Four long screws hold a motor together from front to back: 80,000 a year.

Measured back from the mounting face, each starts in a pocket, 8.5 wide, whose floor is at 5.5. A spring washer, 5.6 across and 1 thick, lies on that floor. The screw then runs through 3.4 holes in the front casting and the steel stack. The rear casting is clear to 109, then tapped M3 x 0.5 to its far side at 118.

Each must pull 1 kN and keep it while the motor warms to 80 °C and cools. Nothing may stand above the mounting face, since a machine is bolted there. They are driven by hand tools from the front. The air is dry.

From the washer's top at 4.5 to a safe grip in the thread is 110 mm, which no stock M3 offers. At 80,000 a year it is worth heading our own from C10C and rolling the thread, with a thin zinc coat.

The tip lands at 114.5, so 5.5 mm of thread engages, nearly twice the diameter. The thread is 15 long.

The shank is 2.68, the thread's pitch diameter, because rolling starts from that wire size. At 1 kN the thread sees 1,000 / 5.03 = 199 MPa. The long shank stretches about 0.09 mm, so it keeps most of its pull if the joints settle slightly.

The head is 5.6 across, like the washer, and 2.4 high, which leaves it 2.1 below the mounting face. It has a cross recess 3 wide and 1.4 deep, and a 0.2 fillet at the neck.

The part in CadQuery (millimetres):

```python
"""Tie screw. A pan-head M3, longer than any stock screw.

z = 0 is the head's underside, 4.5 behind the mounting face; z points to the front, so the shank runs down from it.
"""

import cadquery as cq

LEAD_IN = 0.4
M3 = 3
TIE_L = 110
TIE_SHANK_D, TIE_THREAD_L = 2.68, 15  # the shank stays at the thread's pitch diameter
TIE_HEAD_D, TIE_HEAD_H, TIE_HEAD_R, RECESS_D, RECESS_W, RECESS_DEPTH = 5.6, 2.4, 1.3, 3, 0.8, 1.4

shank, thread = TIE_SHANK_D / 2, TIE_THREAD_L - TIE_L
neck_r = 0.2

screw = (
    cq.Workplane("XZ")
    .moveTo(0, -TIE_L)
    .lineTo(M3 / 2 - LEAD_IN, -TIE_L)
    .lineTo(M3 / 2, -TIE_L + LEAD_IN)
    .lineTo(M3 / 2, thread)
    .lineTo(shank, thread)
    .lineTo(shank, -neck_r)
    .tangentArcPoint((shank + neck_r, 0), relative=False)
    .lineTo(TIE_HEAD_D / 2, 0)
    .lineTo(TIE_HEAD_D / 2, TIE_HEAD_H - TIE_HEAD_R)
    .tangentArcPoint((TIE_HEAD_D / 2 - TIE_HEAD_R, TIE_HEAD_H), relative=False)
    .lineTo(0, TIE_HEAD_H)
    .close()
    .revolve(360, (0, 0, 0), (0, 1, 0))
)

top = cq.Workplane("XY", origin=(0, 0, TIE_HEAD_H))
recess = (
    top.rect(RECESS_D, RECESS_W)
    .extrude(-RECESS_DEPTH)
    .union(top.rect(RECESS_W, RECESS_D).extrude(-RECESS_DEPTH, combine=False))
)

result = screw.cut(recess)
```
